- Upper support for the two folding blades of a drone's rotor. The hub below is the lower support.
- Datum: the rotor's axis.
- Blade pivots: shoulder screws of 8 mm, 38 mm to either side. Their heads rest on this part.
- Under it, at each pivot, lie washers of 22 mm.
- Four M4 screws on a 33 mm circle, at 45 degrees to the line of the blades, go through it into hub and motor.
- Each blade pulls outward with 3.3 kN at full speed. It sits midway between the two supports, so half comes here.
- Any piece must fit any hub without upsetting the balance.
- Outdoors; 1,200 a year.

Each pivot puts 1.65 kN into this part, in its own plane, so a flat plate is enough. In 3 mm 7075 the weakest section, beside a pivot hole, has 54 mm² and sees 31 MPa. The screw presses on the hole's edge with 69 MPa.

The outline is laser cut: a round middle of 46 mm for the four screws, and round ends of 26 mm that cover the washers, joined by straight tangents. The middle is open, 20 mm across.

A laser-cut hole is too rough for the pivots. The two eyes are cut small, then bored in one set-up on the mill for a finished size of 8.02 H7, within a position zone of 0.02 mm. That makes the plates interchangeable and keeps both blades at the same radius. Tumbling and anodising finish it. The coat, 10 µm thick, narrows each eye by about 0.01 mm, so the eyes are bored that much larger.

The model, in CadQuery:

```python
"""Hub plate."""

import math
import cadquery as cq


def sin(degrees):
    return math.sin(math.radians(degrees))


def cos(degrees):
    return math.cos(math.radians(degrees))


CLEAR = {3: 3.4, 4: 4.5, 5: 5.5}
SIDES = (-1, 1)
SHAFT_HEAD = (20, 3)
HUB_SCREWS = [(16.5 * cos(a), 16.5 * sin(a)) for a in range(45, 360, 90)]
HUB_R = 23
HUB_END_R = 13
BLADE_X = 38
HUB_PLATE_T = 3
SHOULDER = (8, 20, 6, 11)  # diameter, length, thread, its length


def hub_outline():
    """Two round ends, joined by tangents to the round middle."""
    angle = math.degrees(math.acos((HUB_R - HUB_END_R) / BLADE_X))
    ax, ay = HUB_R * cos(angle), HUB_R * sin(angle)
    bx, by = BLADE_X + HUB_END_R * cos(angle), HUB_END_R * sin(angle)
    return (
        cq.Workplane("XY")
        .moveTo(-ax, ay)
        .threePointArc((0, HUB_R), (ax, ay))
        .lineTo(bx, by)
        .threePointArc((BLADE_X + HUB_END_R, 0), (bx, -by))
        .lineTo(ax, -ay)
        .threePointArc((0, -HUB_R), (-ax, -ay))
        .lineTo(-bx, -by)
        .threePointArc((-BLADE_X - HUB_END_R, 0), (-bx, by))
        .close()
    )


SHOULDER_EYE = SHOULDER[0] + 0.02

plate = (
    hub_outline()
    .pushPoints([(0, 0)])
    .circle(SHAFT_HEAD[0] / 2)
    .pushPoints(HUB_SCREWS)
    .circle(CLEAR[4] / 2)
    .pushPoints([(s * BLADE_X, 0) for s in SIDES])
    .circle(SHOULDER_EYE / 2)
    .extrude(HUB_PLATE_T)
)

result = plate
```
